- Floor of a flat-pack coffee table's body. It ties the walls together and passes their load to four legs.
- Datum: its middle, x to the right, y toward the sitter. The walls' outer faces form a 1000 x 500 mm outline.
- Three cross walls, 15 mm thick, are centred at x = -492.5, -172.5 and 492.5. Their lower edges have 2.8 mm pilots at y = ±160 and 8 mm holes, 20 deep, at y = ±128.
- Long walls are centred at y = ±242.5, with pilots at x = -80 and 400 (near, -y) and x = -400, 0 and 400 (far, +y).
- Leg plates sit below at (±420, -170), facing the corners, and (±450, 194), facing +y. Each has four holes: 45.3 mm behind and 42 mm ahead of that point, 22 mm to either side. A nut and bolt rise about 6 mm above each plate, 2 mm behind the point.
- Load: 40 kg on the table; a 100 N knock on a foot, 200 mm down.
- All edges are in sight. 20,000 a year.

This board has to locate five walls from above and hold four legs from below. I use 15 mm melamine-faced MDF, cut and drilled on a router. It is cut to 998 x 498 mm, because a 1 mm band covers every edge.

Eleven countersunk 4.5 mm holes take 4 x 40 screws, which reach 25 mm into the walls. The heads are underneath, out of sight. Six dowel holes, 10.5 mm deep, place the cross walls before the screws go in.

The leg plates get 3 mm pilots, 12 mm deep, so 3 mm of board stays whole above them. A knock of 100 N makes 20 Nm at the plate. If it comes along the plate, over the 87 mm between its rows of screws, that pulls about 115 N on each of two screws. If it comes across, there are only 44 mm, and the pull is about 230 N on each of two. At a slant, one corner screw takes up to 255 N. The 4.2 x 13 screws reach 10 mm into the MDF, whose face holds each to roughly 500 N, so they stay in. A 20 mm recess, 8 mm deep, clears each nut and bolt and leaves 7 mm of board.

CAD program (OpenSCAD, mm):

```openscad
// Bottom.

$fn = 96;

LENGTH = 1000;
DEPTH = 500;
T = 15;
BAY_W = 305;
BAND = 1;
DOWEL_D = 8;
DOWEL_SEAT = 10.5;
FACE_HOLE = 12;  // the deepest hole in a board's face
BASE_SCREW_Y = [-160, 160];
BASE_DOWEL_Y = [-128, 128];
NEAR_SCREW_X = [-80, 400];
FAR_SCREW_X = [-400, 0, 400];
BASE_SCREW = [4, 40];
PLATE_PILOT = 3;
CLEAR_HOLE = 4.5;
LEG_L = 200;
SPLAY = 12;
LEG_INSET = 80;
// the far (+y) pair stands further out and splays straight toward the sitter, against tipping
FAR_INSET_X = 50;
FAR_INSET_Y = 56;
PAD_T = 5;
PAD_R = 24;
PLATE_T = 3;
PLATE_SEAT = 60;
PLATE_HOLE_OUT = 13;
PLATE_HOLE_PITCH = 44;
RELIEF_D = 20;
RELIEF_DEPTH = 8;
SIN = sin(SPLAY);
COS = cos(SPLAY);
Z_SEAT = (LEG_L + PAD_T - PAD_R) * COS + PAD_R;
Z_UNDER = Z_SEAT + PLATE_SEAT / 2 * SIN + PLATE_T / 2 * (1 + COS);
X_RIGHT = (LENGTH - T) / 2;
Y_FAR = (DEPTH - T) / 2;
X_LEFT = -X_RIGHT;
X_DIVIDER = -X_RIGHT + BAY_W + T;
SIDES = [-1, 1];
BASE_SCREWS = concat(
    [for (x = [X_LEFT, X_DIVIDER, X_RIGHT], y = BASE_SCREW_Y) [x, y]],
    [for (x = NEAR_SCREW_X) [x, -Y_FAR]],
    [for (x = FAR_SCREW_X) [x, Y_FAR]]
);
BASE_DOWELS = [for (x = [X_LEFT, X_DIVIDER, X_RIGHT], y = BASE_DOWEL_Y) [x, y]];
// each leg: x, y and the angle it is turned to
LEGS = concat(
    [for (a = SIDES) [a * (LENGTH / 2 - LEG_INSET), -(DEPTH / 2 - LEG_INSET), -(90 - a * 45)]],
    [for (a = SIDES) [a * (LENGTH / 2 - FAR_INSET_X), DEPTH / 2 - FAR_INSET_Y, 90]]
);
FOOT_WAY = [COS, 0, -SIN];
FOOT_UP = [SIN, 0, COS];
INNER = [-PLATE_SEAT / 2, 0, PLATE_T / 2 + PLATE_SEAT * tan(SPLAY)];
OUTER = [PLATE_SEAT / 2, 0, PLATE_T / 2];
PLATE_HOLES = [
    for (p = [INNER - FOOT_WAY * PLATE_HOLE_OUT, OUTER + FOOT_WAY * PLATE_HOLE_OUT], s = SIDES)
        p + [0, s * PLATE_HOLE_PITCH / 2, 0] - FOOT_UP * (PLATE_T / 2)
];
eps = 0.01;

// plan position of a point on a leg, once the leg leans by SPLAY
function splayed(p) = [p[0] * COS - p[2] * SIN, p[1]];

pilots = [for (hole = PLATE_HOLES) splayed(hole)];
nut = splayed([0, 0, (Z_UNDER - Z_SEAT) / COS]);

// blind hole up into the underside
module under_hole(d, depth) {
    translate([0, 0, -T / 2 - eps])
        cylinder(d = d, h = depth + eps);
}

// blind hole down into the top
module top_hole(d, depth) {
    translate([0, 0, T / 2 - depth])
        cylinder(d = d, h = depth + eps);
}

// through hole, countersunk at 90 degrees from the underside
module screw_hole() {
    under_hole(CLEAR_HOLE, T + eps);
    translate([0, 0, -T / 2 - eps])
        cylinder(r1 = BASE_SCREW[0] + eps, r2 = 0, h = BASE_SCREW[0] + eps);
}

module leg_holes() {
    for (p = pilots)
        translate(p) under_hole(PLATE_PILOT, FACE_HOLE);
    translate(nut) under_hole(RELIEF_D, RELIEF_DEPTH);
}

difference() {
    // A board as it is cut: short of its finished size by its bands.
    cube([LENGTH - 2 * BAND, DEPTH - 2 * BAND, T], center = true);

    for (p = BASE_SCREWS)
        translate(p) screw_hole();

    for (p = BASE_DOWELS)
        translate(p) top_hole(DOWEL_D, DOWEL_SEAT);

    for (leg = LEGS)
        translate([leg[0], leg[1], 0])
            rotate(leg[2])
                leg_holes();
}
```
